Rails beside a small conveyor keep cartons in line, and each rail hangs on three round pins, 10 mm in diameter, that point outward. I need the bracket that holds a pin to the conveyor's side.

Take the side's outer face and its mid-height as datum. It has two M4 threads, 10 mm above and 10 mm below the middle. The pin's axis is 55 mm above it, square to the face. The fitter must be able to slide the pin in and out to set the width, lower the rail by 10 mm or raise it by 3, and lock both with hand tools. A deck lies 35 mm below the datum. On it, beside one bracket of each rail, is a lug 8 mm thick, welded to the conveyor's side; its end is 10 mm from the bracket's middle. Somebody will knock the rail: allow 100 N sideways. 36 a year.

Two settings, so two simple locks. For height there is one upright slot, 4.5 mm wide and 48 mm long, over both M4 screws. It runs from 16 mm below the datum to 32 above, which lets the bracket rise 4 mm and drop more than the 10 asked for.

For width the pin slides in a 10.2 mm cross hole. An M5 thread comes down from the top face to meet it, with almost 13 mm of thread above the pin for a set screw.

The body is 6061 bar, 20 x 12 mm, sawn to 93 mm, then notched, slotted and drilled. Its foot is 20 mm below the datum and stays clear of the deck when lowered. The lug is closer: beyond 7 mm of drop a square corner would run flush against the lug's end, with no gap for the weld. So both lower corners are cut back by 4 mm, over the lowest 8 mm of the bar, and one bracket serves on either side. With the rail 10 mm down, the cuts reach 5 mm above the lug's top and leave 4 mm beside its end for the weld. A 100 N knock acts 45 mm above the upper screw. The slot leaves 15.5 mm of width there, so the stress is 4500 / 372 = 12 MPa.

CAD program (CadQuery, mm):

```python
"""Guide bracket. Origin: level with the beam's middle, in the face on the beam."""

import cadquery as cq

CLEAR = {3: 3.4, 4: 4.5, 5: 5.5, 6: 6.6, 8: 9, 10: 11}
DECK_Z = 600
WALL_M = 4
DECK_T = 12
DECK_TOP = DECK_Z + DECK_T
BEAM_H = 70
ROLLER_Z = DECK_TOP + BEAM_H / 2
GUIDE_Z = 702
BRACKET_T = 12
BRACKET_W = 20
BRACKET_Z = (627, 720)
BRACKET_SLOT = (-16, 32)
BRACKET_CUT = (4, 8)  # width and height cut from each lower corner, to pass the lug and its weld
PIN_D = 10


def mid(span):
    return sum(span) / 2


def size(span):
    return span[1] - span[0]


pin, top, foot = GUIDE_Z - ROLLER_Z, BRACKET_Z[1] - ROLLER_Z, BRACKET_Z[0] - ROLLER_Z
part = cq.Workplane("XY", origin=(0, 0, foot)).box(
    BRACKET_T, BRACKET_W, size(BRACKET_Z), centered=(False, True, False)
)

# both corners, as it serves on either side of the conveyor
corners = (
    cq.Workplane("YZ")
    .pushPoints([(side * (BRACKET_W - BRACKET_CUT[0]) / 2, foot + BRACKET_CUT[1] / 2) for side in (1, -1)])
    .rect(*BRACKET_CUT)
    .extrude(BRACKET_T)
)
slot = (
    cq.Workplane("YZ")
    .center(0, mid(BRACKET_SLOT))
    .slot2D(size(BRACKET_SLOT), CLEAR[WALL_M], 90)
    .extrude(BRACKET_T)
)
pin_hole = cq.Workplane("YZ").center(0, pin + 0.1).circle((PIN_D + 0.2) / 2).extrude(BRACKET_T)
top_hole = cq.Workplane("XY", origin=(BRACKET_T / 2, 0, top)).circle(5 / 2).extrude(pin - top)

result = part.cut(corners).cut(slot).cut(pin_hole).cut(top_hole)
```
